- Lowest rear panel of a machine, where mains, air and water enter. Positions: right of the centre line as seen from the front (left is minus), and height above the floor.
- Frame: flat back from 85 up, outer sides at ±300, M4 threads at ±274.6, 105 and 240 up. The next panel starts at 262; the side panels' folds reach in to ±305.
- Six M16 bulkhead unions for 8 mm hoses, with nuts 20 across flats: at 172, 202 and 232, each 200 and 236 up.
- An M22 cable gland at −200, 190 up.
- A drip tray's drain tube, 12.7 across, passes out at 217, 150.6 up. It belongs to the tray.
- Inside, a wall at 150 parts water from mains.
- The panel needs a protective earth connection inside.
- Load: a 50 N tug on a hose.
- Indoors, with occasional drips; 200 a year.

Mains and water share this sheet, so the inner wall sets the layout: every wet opening lies to its right and the cable gland far to its left.

Sheet steel suits the earth connection, because a stud can be welded to its inside. DC01, 1.52 thick, is laser-cut flat and powder-coated after that weld, which also guards it against drips.

The panel measures 604 × 174. That leaves 2 to the panel above and 3 to the folds at the sides.

The unions get holes of 16.4 and the gland one of 22.4. The drain tube gets 15.7, so it passes with 1.5 all round and the panel comes off without touching the tray. Four holes of 4.5 take M4 screws into the posts.

A 50 N tug bends the sheet most at 172, at the unions nearest the middle: by 4.2 N·m. Across the 141 mm left beside two holes, that is 77 MPa.

CAD program (build123d, mm):

```python
"""Inlet panel."""

from dataclasses import dataclass, replace
from build123d import *

UP = (0, 0, 1)
DOWN = (0, 0, -1)
RIGHT = (1, 0, 0)
BACK = (0, 1, 0)
FRONT = (0, -1, 0)
SIDES = (-1, 1)
CUT = Mode.SUBTRACT
SHEET = 1.52
PLATE = 2.28
TUBE = 50.8
SLIM = 25.4
HEIGHT = 1600
FRAME_X = 300
FRAME_Y1 = 946
FRAME_Z0 = 85
POST_X, UPRIGHT_X = FRAME_X - TUBE / 2, FRAME_X - SLIM / 2
FRAME_TOP = HEIGHT - SHEET
FLOOR_Z = FRAME_Z0 + TUBE + PLATE
REAR_SPLITS = (FRAME_Z0, 261, 700, 1001, FRAME_TOP)
BUTTON_HOLE = 22.4
SUMP_TOP = 878
DRIP_TRAY_YS = (526, 941)
TRAY_SPIGOT = (12.7, 30)
TRAY_OUTLET_AT = (217, FLOOR_Z + 12.5)
CONTROLLER_TRAY_Z = 1230
DOWNPIPE_AT = (-178, 460)


def facing(point, way):
    """The place at point whose Z looks along way."""
    return Plane(point, z_dir=way).location


def about(middle, half):
    return middle - half, middle + half


INLETS = [(x, FRAME_Y1 + SHEET, z) for x, z in ((172, 236), (172, 200), (202, 200), (232, 200), (202, 236), (232, 236))]  # air, cooling water in, cutting water, cooling water out, two vacuum drains
TRAY_SPIGOTS = [facing((TRAY_OUTLET_AT[0], DRIP_TRAY_YS[1] - SHEET, TRAY_OUTLET_AT[1]), BACK), facing((*DOWNPIPE_AT, CONTROLLER_TRAY_Z + SHEET), DOWN), Pos(*DOWNPIPE_AT, SUMP_TOP - SHEET)]
MAINS_GLAND_AT = (-200, FRAME_Y1 + SHEET, 190)
HEADS = {"Cap": {3: (5.5, 3), 4: (7, 4), 5: (8.5, 5), 6: (10, 6), 8: (13, 8), 12: (18, 12)}, "Button": {3: (5.7, 1.65), 4: (7.6, 2.2)}, "Sunk": {3: (6.72, 1.86)}}
CLEARANCE = {3: 3.4, 4: 4.5, 5: 5.5, 6: 6.6, 8: 9, 12: 13.5}
RIVET_NUT_D = {3: 5, 4: 6, 5: 7}
CLINCH_NUTS = {3: (4.2, 6.3, 1.5), 4: (5.4, 7.9, 2)}


@dataclass(frozen=True)
class Fixing:
    """Like screws. Each place lies under a head; the shank passes grip before its thread bites. A thin wall has a nut."""
    head: str
    d: int
    length: int
    grip: float
    places: tuple
    nut: str = ""
    wall: float = 0

    @property
    def name(self):
        return f"{self.head} screw M{self.d}x{self.length}"

    @property
    def nut_name(self):
        return f"{self.nut} nut M{self.d}"

    @property
    def hole(self):
        return RIVET_NUT_D[self.d] if self.nut == "Rivet" else CLINCH_NUTS[self.d][0] if self.nut else self.d

    def in_tube(self):
        return replace(self, nut="Rivet", wall=0)

    def in_sheet(self, wall):
        return replace(self, nut="Clinch", wall=wall)

    def at(self, *places):
        return replace(self, places=tuple(place * seat for place in places for seat in self.places))

    def seen_from(self, place):
        return self.at(place.inverse())


def fixing(head, d, length, way, grip, seats):
    return Fixing(head, d, length, grip, tuple(facing(seat, -Vector(way)) for seat in seats))


def rear_fixing(x, zs):
    return fixing("Button", 4, 12, FRONT, SHEET, [(s * x, FRAME_Y1 + SHEET, z) for s in SIDES for z in zs]).in_tube()


REAR_SCREWS = (rear_fixing(POST_X, (105, 240)), rear_fixing(POST_X, (285, 670)), rear_fixing(UPRIGHT_X, (780, 980)), rear_fixing(UPRIGHT_X, (1025, 1300, 1575)))


def rounds(places, d, zs, mode=Mode.ADD):
    with Locations(*[place * Pos(0, 0, sum(zs) / 2) for place in places]):
        Cylinder(d / 2, abs(zs[1] - zs[0]), mode=mode)


def holes(points, way, d, depth):
    rounds([facing(point, way) for point in points], d, (0, depth), CUT)


def clear(screws, sink=0):
    """Clearance holes, countersunk or counterbored sink deep."""
    head_d, head_h = HEADS[screws.head][screws.d]
    rounds(screws.places, CLEARANCE[screws.d], (-screws.grip, 0), CUT)
    if sink:
        rounds(screws.places, head_d + 1, (0, sink), CUT)
    if screws.head == "Sunk":
        with Locations(*[place * Pos(0, 0, -head_h / 2) for place in screws.places]):
            Cone(screws.d / 2, head_d / 2, head_h, mode=CUT)


def outline(points):
    """A face through (u, v), or (u, v, radius) at a rounded corner."""
    area = sum(a[0] * b[1] - b[0] * a[1] for a, b in zip(points, points[1:] + points[:1]))
    with BuildSketch(mode=Mode.PRIVATE) as sketch:
        Polygon(*[p[:2] for p in points[::1 if area > 0 else -1]], align=None)
        for u, v, radius in (p for p in points if len(p) == 3):
            fillet(sketch.vertices().sort_by_distance((u, v, 0))[0], radius)
    return sketch.sketch


def oblong(us, vs, radius=None):
    return [(u, v, radius) if radius else (u, v) for u, v in ((us[0], vs[0]), (us[1], vs[0]), (us[1], vs[1]), (us[0], vs[1]))]


def prism(axis, shape, span, mode=Mode.ADD):
    """Extrudes an outline or sketch along X (drawn in y, z), Y (x, z) or Z (x, y)."""
    plane, way = {"X": (Plane.YZ, RIGHT), "Y": (Plane.XZ, BACK), "Z": (Plane.XY, UP)}[axis]
    face = outline(shape) if isinstance(shape, list) else shape
    extrude(Pos(Vector(way) * min(span)) * (plane * face), abs(span[1] - span[0]), dir=way, mode=mode)


def rear_panel(row):
    """The back is closed by four flat sheets."""
    prism("Y", oblong(about(0, FRAME_X + 2), (REAR_SPLITS[row] + 1, REAR_SPLITS[row + 1] - 1), 2), (FRAME_Y1, FRAME_Y1 + SHEET))
    clear(REAR_SCREWS[row])


with BuildPart() as p:
    rear_panel(0)
    holes(INLETS, FRONT, 16.4, SHEET)
    rounds(TRAY_SPIGOTS[:1], TRAY_SPIGOT[0] + 3, (0, TRAY_SPIGOT[1]), CUT)
    holes([MAINS_GLAND_AT], FRONT, BUTTON_HOLE, SHEET)

result = p.part
```
